Design the rigid core that ties the two ends of an inline solar fuse together, so that an 80 N cable pull, and any twist, bypasses the fuse.

Measure from the fuse's middle. The fuse is 38 mm long, with a porcelain tube 9.5 mm across and metal caps 10.3 mm across over the last 10 mm at each end. From 15 mm outward, each cap sits in a polycarbonate spigot 13 mm across, which runs to a housing face at 34 mm. Each spigot has rings 14.6 mm across at 21 and 26.5 mm, with four keys 2 mm wide between them. The spigots are hollow and bear 20 MPa from outside at most.

A soft skin follows, so stay within 20 mm across and leave at least 1.5 mm of spigot bare at each housing face. The core is also the first insulation at 1000 V DC and a barrier to water. It must be self-extinguishing. 50,000 a year.

Moulding the core in place lets it fill round the rings and keys, so it needs no fasteners and leaves no air round the fuse to hold its heat. The spigots' 20 MPa limit decides the material: PBT-GF30 V0 flows easily at low pressure, and the glass keeps it stiff and limits its expansion.

The outside is a plain round, 17 mm across. That gives 3.75 mm over the porcelain, 3.35 mm over the caps, 2 mm over the spigots and about 1.2 mm over the rings. The section over a ring is 60 mm², so 80 N makes only 1.3 MPa. Insulation and filling set the thickness, not strength.

The core ends 32 mm from the middle, which leaves 2 mm of each spigot bare for the skin to bond to. Its last 5 mm taper to 15.4 mm, to give the skin more depth at the ends. Inside, it closes directly on the caps and spigots.

The model, in FreeCAD:

```python
"""Undermould."""

import math

import FreeCAD as App
import Part
from FreeCAD import Vector

SPIGOT_D, SPIGOT_L = 13, 19  # reaches over the fuse's cap; thick, to bear the first shot
RIB_D, RIB_ROOT, RIB_TOP, RIB_AT = 14.6, 1.8, 1.2, (-7.5, -13)  # take the pull
KEY_W = 2  # four keys between the ribs keep the housing from turning
EDGE_R = 0.2
FUSE_L, CAP_D, CAP_L, CAP_R, TUBE_D = 38, 10.3, 10, 0.8, 9.5
SPAN = 68  # between the housings' rear faces
UNDER_D, UNDER_END_D, UNDER_TAPER_L, NECK_L = 17, 15.4, 5, 2


def round_body(stations):
    """A solid about x through the stations (x, diameter); a third figure rounds that corner."""
    points = [Vector(stations[0][0], 0, 0)]
    points += [Vector(x, d / 2, 0) for x, d, *_ in stations]
    points += [Vector(stations[-1][0], 0, 0), points[0]]
    body = Part.Face(Part.makePolygon(points)).revolve(Vector(0, 0, 0), Vector(1, 0, 0), 360)
    for x, d, *radius in stations:
        if radius:
            corner = [e for e in body.Edges if isinstance(e.Curve, Part.Circle)
                      and abs(e.Curve.Center.x - x) < 1e-5 and abs(e.Curve.Radius - d / 2) < 1e-5]
            body = body.makeFillet(radius[0], corner)
    return body


def housing_spigot():
    """What both housings share: spigot with ribs and keys."""
    stations = [(-SPIGOT_L, SPIGOT_D)]
    for x in sorted(RIB_AT):
        stations += [(x - RIB_ROOT / 2, SPIGOT_D), (x - RIB_TOP / 2, RIB_D),
                     (x + RIB_TOP / 2, RIB_D), (x + RIB_ROOT / 2, SPIGOT_D)]
    stations.append((0, SPIGOT_D))
    spigot = round_body(stations)

    # each bar makes two opposite keys
    x, r, w = RIB_AT[1], RIB_D / 2, KEY_W / 2
    y = math.sqrt(r**2 - w**2)
    outline = Part.Wire([
        Part.Arc(Vector(x, y, -w), Vector(x, r, 0), Vector(x, y, w)).toShape(),
        Part.LineSegment(Vector(x, y, w), Vector(x, -y, w)).toShape(),
        Part.Arc(Vector(x, -y, w), Vector(x, -r, 0), Vector(x, -y, -w)).toShape(),
        Part.LineSegment(Vector(x, -y, -w), Vector(x, y, -w)).toShape(),
    ])
    bar = Part.Face(outline).extrude(Vector(RIB_AT[0] - RIB_AT[1], 0, 0))
    return spigot.fuse([bar, bar.rotated(Vector(0, 0, 0), Vector(1, 0, 0), 90)])


def make_fuse():
    end, cap = FUSE_L / 2, FUSE_L / 2 - CAP_L
    return round_body([(-end, CAP_D, CAP_R), (-cap, CAP_D), (-cap, TUBE_D), (cap, TUBE_D), (cap, CAP_D), (end, CAP_D, CAP_R)])


def undermould_outside():
    end = SPAN / 2 - NECK_L
    return round_body([(-end, UNDER_END_D, EDGE_R), (UNDER_TAPER_L - end, UNDER_D), (end - UNDER_TAPER_L, UNDER_D), (end, UNDER_END_D, EDGE_R)])


right = housing_spigot().translated(Vector(SPAN / 2, 0, 0))
left = right.rotated(Vector(0, 0, 0), Vector(0, 0, 1), 180)

# the caps keep it out of the housings
result = undermould_outside().cut([left, right, make_fuse()])
Part.show(result)
```
